This is the puppy's painted face, seen through a clear visor. Datum: x from the mid-plane, y forward of the neck axis, z above the ring on which the head turns; mm.

- Fits the helmet's front: half a superelliptic egg, 123.2 wide but cut flat at x ±60.5, z 3.8 to 108.6, 63 deep, wall 1.8. Within x ±16.4 its floor is thicker, and reaches z 7.2 at y 22.
- The visor's rim ends at y 22.05 and pushes back with up to 50 N; its inside reaches y 59.8.
- Four 3.4 posts stand behind, ending at y 20.45: x ±24, z 12.8 and x ±52.5, z 40.2.
- Two posts for 2.3 screws end at y 22: x ±31, z 90.2. Two posts, 5.7 thick at y 22, pass at x ±53.5, z 77.7. Two more, as thick, pass at x ±10, z 99.2, with a 0.8 lead between them at z 97.2.
- Carries eyes 20.5 by 23.3 at x ±23.3, z 49.9, and a nose 15.5 by 10.4 at z 40.2 with its back at y 54.9. Each has a 3.92 peg.
- Yearly need: 100,000.

Two jobs meet here: a sculpted, painted skin and a plate that passes the visor's 50 N to the posts. ABS does both; it moulds in fine detail and takes spray paint.

The plate is a flat flange 1.5 mm thick, from y 20.5 to 22. That fills the room between visor and posts but for 0.05 mm on each side. It stays at least 0.4 mm off the helmet's wall, starts at z 7.5, 0.26 mm above the thick floor, ends at z 94.4 below the upper posts and the lead, is notched 6.2 mm wide round the two posts at its sides, and has two 2.5 mm holes for screws from behind. The notches leave those posts 0.25 mm a side; 5.8 mm would leave under 0.1 mm, less than mouldings vary.

The face is a 1.5 mm dome with swellings for muzzle, chin and cheeks, and two rounded lips. Eyes and nose lie in sockets 0.3 mm larger than themselves, which hide their edges. Their pegs go into 4 mm holes in 7 mm bosses, leaving 0.08 mm for cement.

The nose sets how full the muzzle is. Its seat at y 54.9 is flat, and the muzzle is round: with a swelling of 3.6 mm the skin falls away to y 53.6 at the nose's sides, and the nose's edge stands 1.3 mm clear of it. So the muzzle swells by 6 mm. That brings the skin to y 55.2 or more all round the seat, and sinks the edge by about 0.3 mm where it is shallowest. On the muzzle's slopes the wall thins to about 1.2 mm, which ABS still fills.

The part in build123d (millimetres):

```python
"""Face.

Drawn in the standing puppy's place: it looks along -Y, the neck axis lies at Y = -16 and the ring on which the head turns at Z = 124.8.
So the brief's y is -16 - Y, and its z is Z - 124.8.
"""

from bisect import bisect
from functools import cache
from itertools import accumulate
from math import copysign, cos, dist, exp, hypot, pi, radians, sin, sqrt, tan
from build123d import *

SUB, CUT_TO = Mode.SUBTRACT, Mode.INTERSECT
WALL = 1.8
DRAFT = 1
NECK_Y = -16  # also the helmet's seam
CLEAR = 2.5
BOSS_D = 4.8
HELMET_FRONT = (61.6, 128.6, 233.4, -63, NECK_Y, 3.6, 2.0, 2.08)
HELMET_BACK = (61.6, 128.6, 233.4, 52, NECK_Y, 2.5, 2.25, 2.08)
HELMET_SCREWS = [(10, 224), (-10, 224), (53.5, 202.5), (-53.5, 202.5)]
FACE, FACE_WALL, FACE_RIM = (53, 134.5, 214.9, -40.3, -28, 2.6, 2.45, 2.4), 1.5, -38
FACE_SCREW = (31, 215)
EYE = (23.3, 174.7)
EYE_SIZE = (20.5, 23.3)
EYE_SUNK = 1.5
NOSE, NOSE_SIZE, NOSE_SEAT = (0, 165), (15.5, 10.4), -70.9
# Swellings, each also mirrored, so that those at x = 0 count twice: (x, z, half width, half height, rise): muzzle, chin, cheek.
# The muzzle is full enough to sink the nose's seat all round.
SWELLS = [(0, 164, 11, 9, 3), (0, 146, 11, 5, 1), (33, 154, 11, 8, 1)]
LIP = (7, -61.5, 155.8), (11.3, 11.8, 6.9)  # centre and half sizes


def point(axis, along, a, b):
    """The point that lies `along` an axis, at (a, b) in the two other axes: (y, z), (x, z) or (x, y)."""
    return Vector({"X": (along, a, b), "Y": (a, along, b), "Z": (a, b, along)}[axis])


def rod(axis, at, start, end, d, draft=0.0):
    """A round of diameter d at start, which widens toward end by its draft."""
    a, b = point(axis, start, *at), point(axis, end, *at)
    base, length = Plane(a, z_dir=b - a), abs(end - start)
    return Solid.make_cone(d / 2, d / 2 + length * tan(radians(draft)), length, base) if draft else Solid.make_cylinder(d / 2, length, base)


def grown(corners, by):
    """The same corners with each side moved outward."""
    sides = list(zip(corners, corners[1:] + corners[:1]))
    way = copysign(1, sum(a[0] * b[1] - a[1] * b[0] for a, b in sides))
    out = [(way * (b[1] - a[1]) / dist(a[:2], b[:2]), way * (a[0] - b[0]) / dist(a[:2], b[:2])) for a, b in sides]
    return [(p[0] + by * (m[0] + n[0]) / (1 + m[0] * n[0] + m[1] * n[1]), p[1] + by * (m[1] + n[1]) / (1 + m[0] * n[0] + m[1] * n[1]), *p[2:])
            for p, m, n in zip(corners, out[-1:] + out[:-1], out)]


def outline(axis, along, corners):
    """A closed outline across an axis. Points (a, b) are corners; a smooth curve runs through points (a, b, 0)."""
    spots = [point(axis, along, *p[:2]) for p in corners]
    ends = [k for k, p in enumerate(corners) if len(p) == 2]
    if not ends:
        return Wire([Edge.make_spline(spots, periodic=True)])
    runs = [(spots + spots)[i:j + 1] for i, j in zip(ends, ends[1:] + [ends[0] + len(spots)])]
    return Wire([Edge.make_line(*run) if len(run) == 2 else Edge.make_spline(run) for run in runs])


def prism(axis, corners, start, end, draft=0.0):
    """An outline drawn from start to end, which widens toward end by its draft."""
    if not draft:
        return Solid.extrude(Face(outline(axis, start, corners)), point(axis, end - start, 0, 0))
    return Solid.make_loft([outline(axis, start, corners), outline(axis, end, grown(corners, abs(end - start) * tan(radians(draft))))], ruled=True)


def oval(at, wide, high, tilt=0):
    c, s = cos(radians(tilt)), sin(radians(tilt))
    ring = [(wide / 2 * cos(k * pi / 8), high / 2 * sin(k * pi / 8)) for k in range(16)]
    return [(at[0] + a * c - b * s, at[1] + a * s + b * c, 0) for a, b in ring]


def block(x0, x1, y0, y1, z0, z1):
    return Solid.make_box(abs(x1 - x0), abs(y1 - y0), abs(z1 - z0), Plane((min(x0, x1), min(y0, y1), min(z0, z1))))


def mirrored(shape):
    return shape.mirror(Plane.YZ)


def pair(*shapes):
    return [*shapes, *map(mirrored, shapes)]


def faired(rows, count):
    """Rows at even steps along smooth curves through the given ones."""
    steps = [hypot(b[0] - a[0], max(abs(v - u) for u, v in zip(a[1:4], b[1:4]))) for a, b in zip(rows, rows[1:])]
    rates = [[(v - u) / h for u, v in zip(a, b)] for a, b, h in zip(rows, rows[1:], steps)]
    blend = lambda p, q, g, h: copysign(min(abs(p * h + q * g) / (g + h), 3 * abs(p), 3 * abs(q)), p) if p * q > 0 else 0
    slopes = [rates[0], *([blend(p, q, g, h) for p, q in zip(a, b)] for a, b, g, h in zip(rates, rates[1:], steps, steps[1:])), rates[-1]]
    run, out = [0, *accumulate(steps)], []
    for s in (run[-1] * i / (count - 1) for i in range(count)):
        k = min(bisect(run, s), len(steps)) - 1
        t, h = (s - run[k]) / steps[k], steps[k]
        out.append([(1 + 2 * t) * (1 - t) ** 2 * a + t * (1 - t) ** 2 * h * p + t * t * (3 - 2 * t) * b + t * t * (t - 1) * h * q
                    for a, b, p, q in zip(rows[k], rows[k + 1], slopes[k], slopes[k + 1])])
    return out


def section(axes, t, u0, u1, top, n0, n1, seam, lean, swells=()):
    """A D-shaped section, u0 to u1 wide on its seam. n0, n1: how full its two shoulders are (2 is an ellipse)."""
    swell = lambda u: sum(rise * exp(-((t - side * x) / wide) ** 2 - ((u - z) / tall) ** 2) for x, z, wide, tall, rise in swells for side in (-1, 1))
    place = lambda u, v: Vector(*({axes[0]: t, axes[1]: u, axes[2]: v}[k] for k in "XYZ"))
    middle, half, high = (u0 + u1) / 2, (u1 - u0) / 2, top - seam
    lean, steps = min(lean * abs(high) / half, 0.3), 10 if swells else 6

    def quarter(n, side, turn):
        r = (cos(turn) ** n + sin(turn) ** n) ** (-1 / n)
        return side * r * cos(turn) * (1 - lean * r * sin(turn)), r * sin(turn)

    turns = [k * pi / 2 / steps for k in range(steps)]
    ring = [*(quarter(n1, 1, k) for k in turns), (0, 1), *(quarter(n0, -1, k) for k in turns[::-1])]
    spots = [place(middle + half * a, seam + (high - swell(middle + half * a)) * b) for a, b in ring]
    ways = [(place(-lean * half, way * high) - place(0, 0)) * turns[1] for way in (1, -1)]
    return Wire([Edge.make_spline(spots, ways, parameters=list(range(len(spots))), scale=False), Edge.make_line(spots[-1], spots[0])])


@cache
def half_body(rows, axes, inset=0.0, past=0.0, count=24, swells=()):
    """One half of a sculpted body, lofted through rows (along, from, to, crown, fullness at from, fullness at to, seam).
    axes: the directions of along, across and crown. inset moves the whole skin inward; past lets it reach beyond its seam."""
    fine = faired(rows, 500)
    up, ball, shrunk = copysign(1, rows[1][3] - rows[1][6]), abs(inset), []
    first, last = fine[0][0], fine[-1][0]
    for row in fine[::4] + fine[-1:] if inset else ():
        t = first + inset + (row[0] - first) * (1 - 2 * inset / (last - first))
        near = [(r, sqrt(max(ball ** 2 - (r[0] - t) ** 2, 0))) for r in fine if abs(r[0] - t) <= ball + 1e-6]
        edge = lambda i, way: way * (min(way * r[i] - rise for r, rise in near) if inset > 0 else max(way * r[i] + rise for r, rise in near))
        here = fine[min(bisect(fine, [t]), len(fine) - 1)]
        shrunk.append([t, edge(1, -1), edge(2, 1), edge(3, up), *here[4:]])
    rows = faired([r for r in shrunk if r[2] - r[1] > 2 and up * (r[3] - r[6]) > 1] or rows, count)
    steep = [min(hypot(1, (b[2] - a[2]) / (b[0] - a[0])), 4) for a, b in zip(rows[:1] + rows, rows[1:] + rows[-1:])]
    return Solid.make_loft([section(axes, *r[:6], r[6] - up * past, 0.02 * s, swells) for r, s in zip(rows, steep)])


def egg(half_length, low, high, depth, seam, n_low, n_high, fullness):
    """Rows of half an egg that lies along X."""
    sizes = [cos(radians(a)) ** (2 / fullness) for a in range(-80, 81, 10)]
    places = [copysign(abs(sin(radians(a))) ** (2 / fullness), a) for a in range(-80, 81, 10)]
    middle, half = (low + high) / 2, (high - low) / 2
    return tuple((half_length * t, middle - half * s, middle + half * s, seam + depth * s, n_low, n_high, seam) for t, s in zip(places, sizes))


def surface(body, start, way):
    """Where a line from start meets a body, and the normal there."""
    return min(body.find_intersection_points(Axis(start, way)), key=lambda found: (found[0] - Vector(start)).length)


def ellipsoid(centre, halves):
    """Its poles lie above and below, and its seam behind."""
    ball = Solid.make_sphere(1).rotate(Axis.Z, 90)
    return ball.transform_geometry(Matrix([[halves[0], 0, 0, centre[0]], [0, halves[1], 0, centre[1]], [0, 0, halves[2], centre[2]], [0, 0, 0, 1]]))


def helmet_body(front, inset=0.0, past=0.0):
    return half_body(egg(*(HELMET_FRONT if front else HELMET_BACK)), "XZY", inset, past)


def face_dome(inset=0.0, past=0.0):
    return half_body(egg(*FACE), "XZY", inset, past, 33, tuple(SWELLS))


def face_body(inset=0.0):
    return face_dome(inset, bool(inset)).fuse(*pair(ellipsoid(LIP[0], [half - inset for half in LIP[1]])))


def face_room(wall):
    return face_body(wall).cut(*pair(eye_outline(2.4 * wall, wall)), rod("Y", NOSE, NOSE_SEAT + wall, -80, NOSE_SIZE[0] + 2))


@cache
def make_face():
    with BuildPart() as flange:
        add(helmet_body(True, WALL + 0.4))
        add(block(-55.2, 55.2, FACE_RIM, FACE_RIM + FACE_WALL, 132.3, 219.2), mode=CUT_TO)
        add(pair(rod("Y", HELMET_SCREWS[2], -30, -45, BOSS_D + 1.4), rod("Y", FACE_SCREW, -30, -45, CLEAR)), mode=SUB)  # the helmet's posts are 5.7 thick here
    with BuildPart() as room:
        add(face_room(FACE_WALL))
        add(pair(rod("Y", EYE, eye_seat()[0].Y + 3.6, -80, 7, DRAFT)) + [rod("Y", NOSE, NOSE_SEAT + 4, -80, 7, DRAFT)], mode=SUB)
    with BuildPart() as face:
        add(face_body())
        add(block(-60, 60, -90, FACE_RIM + 0.7, 120, 230), mode=CUT_TO)
        add(flange.part)
        add([room.part, *pair(eye_outline(0.3)), prism("Y", oval(NOSE, NOSE_SIZE[0] + 0.3, NOSE_SIZE[1] + 0.3), NOSE_SEAT, -80)], mode=SUB)
        add(pair(rod("Y", EYE, -50, -80, 4)) + [rod("Y", NOSE, -60, -80, 4)], mode=SUB)
    return face.part


@cache
def eye_seat():
    """The face's tangent plane at an eye, sunk to the floor of the eye's socket."""
    at, normal = surface(face_dome(), (EYE[0], -100, EYE[1]), (0, 1, 0))
    normal = Vector(normal.X, normal.Y, 0).normalized()
    return at + Vector(0, EYE_SUNK, 0), normal


def eye_outline(more=0.0, back=0.0):
    at, normal = eye_seat()
    rim = Wire.make_ellipse((EYE_SIZE[1] + more) / 2, (EYE_SIZE[0] + more) / 2 / -normal.Y, Plane(at + Vector(0, back, 0), (0, 0, 1), normal))
    return Solid.extrude(Face(rim), (0, -12, 0))


result = make_face()
```
